Requirements for the sliding closure of a paint lid's spout. Datum: the lid's central boss, heights from the underside of the lid's flange, x toward the lip, mm.

- Spout top: flat at z = 33.2, 33 wide, from x = -3 to a pointed lip at x = 75. The mouth in it runs through (52.8, ±14.5), (65, ±8) and (72, 0); its rear edge is an arc of radius 37.9 about the boss's axis.
- Shut, cover the mouth tightly; slide back 15.1 to open, tip first.
- The boss, 11.8 across, rises through the part to 37.6, where a 13 mm hub turns on it. A 7 mm post stands at x = 15. The boss stops the shut position.
- A leaf spring, 8 wide, presses down with 7 N at x = 45 and must feel no change over the stroke.
- A 2 mm wire pulls at both sides at x = -8, z = 32.6, up to 220 N in all. Its legs run back at y = ±13.5.
- Neighbouring knobs start at y = ±20.8.
- Solvent paint.

Acetal slides dry on the spout and bears the paint. It is injection moulded, with the sealing face formed by the core in one piece, so no parting line crosses it.

The plate lies on the flat and follows the lip's point, 1.7 mm beyond it. The tip uncovers the mouth after 4.7 mm of travel. Skirts 2.2 mm thick reach 4.8 mm down the spout's sides with about 0.3 mm of play, and carry the wire's eyes. In a jam each eye sees 110 N on 2 × 2.2 mm, or 25 MPa.

One slot clears boss and post over the whole stroke, and its rear end is the stop. The top slopes, but the leaf spring gets a level track at z = 35, so its force stays constant. The plate is thinner at the rear to make room for the wire. Two small blocks beside its legs keep the ends in the eyes.

The model, in CadQuery:

```python
"""Gate."""

import cadquery as cq
from math import cos, dist, radians, sin, sqrt, tan

DRAFT = 1
NECK_D = 11.8
DECK_Z = 33.2
SPOUT_HALF = 16.5
POST_X = 15
POST_D = 7
PIVOT = (-41.6, 7.1)
LEVER_TURN = 30
NOTCH, EYE = (-29.2, 33.4), (-8, 32.6)  # ends of the wire, here called the link: in the lever that pulls it, and in the gate
WIRE_D = 2
LINK_HALF = 13.5
CHOCK, CHOCK_H = 3, 3.6  # the gate's blocks between the link's legs
GATE_BACK, GATE_HALF, GATE_TOP, GATE_SLOPE = -12.5, 19.1, 37.2, 1.3
SKIRT_Z, BEAD, BEAD_H = 28.4, 0.5, 1.4
GATE_NOSE, NOSE_RAKE = [(60.3, GATE_HALF), (70, 10.4), (78, 0)], 2.6
TRACK_Z, TRACK_L, LINK_ROOM, LINK_ROOM_X, STOP_RIM, PLAY, OVERRUN = 35, 57, 1.7, 7, 2.2, 0.25, 1
LEAF_W = 8
LINK_L = dist(NOTCH, EYE)
turn, dx, dy = radians(LEVER_TURN), NOTCH[0] - PIVOT[0], NOTCH[1] - PIVOT[1]
NOTCH_OPEN = (PIVOT[0] + dx * cos(turn) - dy * sin(turn), PIVOT[1] + dx * sin(turn) + dy * cos(turn))
STROKE = EYE[0] - NOTCH_OPEN[0] - sqrt(LINK_L**2 - (NOTCH_OPEN[1] - EYE[1]) ** 2)


def level(z, x=0):
    return cq.Workplane("XY", origin=(x, 0, z))


def prow(back, nose, z):
    """A plan with straight sides from x = back, and a pointed nose of two arcs."""
    other = [(x, -y) for x, y in nose]
    return (
        level(z)
        .moveTo(*nose[0])
        .lineTo(back, nose[0][1])
        .lineTo(back, other[0][1])
        .lineTo(*other[0])
        .threePointArc(other[1], other[2])
        .threePointArc(nose[1], nose[0])
        .close()
        .val()
    )


def slab(width, z0, z1, draft):
    """A long slab along x that narrows upward."""
    return level(z0).rect(400, width).extrude(z1 - z0, taper=draft)


def slot(x, length, width, z, height):
    """A slot along x from its rear end at x, that widens upward."""
    return level(z, x + length / 2).slot2D(length, width).extrude(height, taper=-DRAFT)


def between_skirts():
    return slab(2 * (SPOUT_HALF + PLAY) + 0.3, SKIRT_Z, DECK_Z, 1.5 * DRAFT)


def link_room():
    """The gate's plate is thinner at the rear, over the link; a rim round the slot meets the boss in line with the link."""
    room = level(DECK_Z, LINK_ROOM_X - 25).rect(50, 2 * SPOUT_HALF + 0.5).extrude(LINK_ROOM, taper=DRAFT)
    rim = slot(-NECK_D / 2 - STOP_RIM, 40, NECK_D + 2 * (PLAY + STOP_RIM), DECK_Z, LINK_ROOM)
    return room.cut(rim)


crest = [(x - NOSE_RAKE, y - 0.3 * y / GATE_HALF) for x, y in GATE_NOSE]
body = cq.Solid.makeLoft([prow(GATE_BACK, GATE_NOSE, SKIRT_Z), prow(GATE_BACK + 0.3, crest, GATE_TOP + 1)])
top = cq.Plane((GATE_BACK, 0, GATE_TOP), (0, 1, 0), (tan(radians(GATE_SLOPE)), 0, 1))
part = (
    cq.Workplane(obj=body)
    .cut(cq.Workplane(top).rect(400, 400).extrude(50))
    .faces(">Z")
    .edges("not <X")
    .fillet(1.6)
)

# bead along the skirts
bead_l = GATE_NOSE[0][0] - GATE_BACK - 4.6
part = part.union(
    level(SKIRT_Z, GATE_BACK + 5 + bead_l / 2)
    .rect(bead_l, 2 * (GATE_HALF + BEAD))
    .extrude(BEAD_H, taper=2 * DRAFT)
)
part = part.cut(between_skirts()).cut(link_room())

# chocks keep the link's ends in the eyes, unless it is swung straight down
chock_x = GATE_BACK + 0.3 + CHOCK / 2
chock_y = LINK_HALF - WIRE_D / 2 - 0.15 - CHOCK / 2
part = part.union(
    level(DECK_Z + LINK_ROOM)
    .pushPoints([(chock_x, chock_y), (chock_x, -chock_y)])
    .rect(CHOCK, CHOCK)
    .extrude(-CHOCK_H, taper=DRAFT)
)

# the slot runs on boss and post; its rear end stops the shut gate
part = part.cut(slot(-NECK_D / 2, NECK_D + STROKE + OVERRUN, NECK_D + 2 * PLAY, DECK_Z, 5))
part = part.cut(slot(0, POST_X + POST_D / 2 + STROKE + OVERRUN, POST_D + 2 * PLAY, DECK_Z, 5))

# level track for the leaf spring
track = cq.Sketch().rect(TRACK_L, LEAF_W + 1).vertices().fillet(2)
part = part.cut(level(TRACK_Z, POST_X - 5 + TRACK_L / 2).placeSketch(track).extrude(3, taper=-5 * DRAFT))

# the link's eyes and the cut corners of the skirts
for y in (-GATE_HALF, GATE_HALF):
    eye = (
        cq.Workplane("XZ", origin=(EYE[0], y, EYE[1]))
        .circle(WIRE_D / 2 + 0.1)
        .extrude(GATE_HALF - SPOUT_HALF, both=True)
    )
    corner = (
        cq.Workplane("XZ", origin=(GATE_BACK, y, SKIRT_Z))
        .polyline([(-1, -1), (5, -1), (4, 0), (0, 3.4), (-1, 4.4)])
        .close()
        .extrude(GATE_HALF - SPOUT_HALF, both=True)
    )
    part = part.cut(eye).cut(corner)

result = part
```
